Two motor-driven slides in a wafer load port, the pod's stage and the door's lift, have a fixed steel post beyond each end of travel. Design the buffer that goes round each post, one design for all four.

- Post: shank 18 mm across and 40 mm long, between the plate it is screwed into and a hexagon head 22 mm across flats. The buffer goes on from the threaded M12 foot, before the post is fitted.
- Heights over that plate: the stage's slide strikes at 13 to 21 mm, the lift's at 28 to 40 mm.
- At its normal end position a slide's edge is 12.5 mm from the post's axis, and must not touch the buffer.
- If a motor overruns, the lift arrives at 150 mm/s. The blow is estimated at 2 kN, still to be tested.
- Metal must not strike metal, since that sheds particles near wafers.
- Quantity: 1,600 a year.

A plain tube of polyurethane does this job. It is sold as tube, so each sleeve is only sawn to length and no mould is needed.

The length of 42 mm fills the shank from plate to head, once the shank is lengthened as asked below. It therefore covers both strike heights, 13 to 21 and 28 to 40 mm, and one sleeve serves both slides. The post's head keeps it from creeping off.

The bore is 17.6 mm for a shank of 18, so the sleeve grips by its own stretch and needs no glue. The outside is 24 mm as cut. Stretched over the post it grows to about 24.3 mm, as the rubber keeps its volume. That leaves 12.5 − 12.15 = 0.35 mm to a slide at its normal end, so the sleeve is touched only when a motor overruns. About 3.1 mm of rubber then lies between slide and shank.

The sleeve is 2 mm longer than the brief's shank, but only a longer shank keeps the lift's slide off the post's head. The slide reaches up to 40 mm, just where the head of a 40 mm shank begins, so there would be no gap in height. The head's corners stand 22 / 2 / cos 30° = 12.7 mm from the axis, past the rubber at 12.15 and the slide's edge at 12.5, and a slide that sits slightly high would strike steel. The post's designer is therefore asked to lengthen the shank from 40 to 42 mm, which lifts the head 2 mm clear of the slide, and this sleeve is drawn to suit. No sleeves should be cut before the shank is changed.

The model, in CadQuery:

```python
"""Stop sleeve."""

import cadquery as cq

STOP_D = 24
STOP_BORE = 17.6
STOP_H = 42  # for a post's shank lengthened from 40 to 42, so that its head stands 2 mm clear of the lift's slide

result = (
    cq.Workplane("XY")
    .circle(STOP_D / 2)
    .circle(STOP_BORE / 2)
    .extrude(STOP_H)
)
```
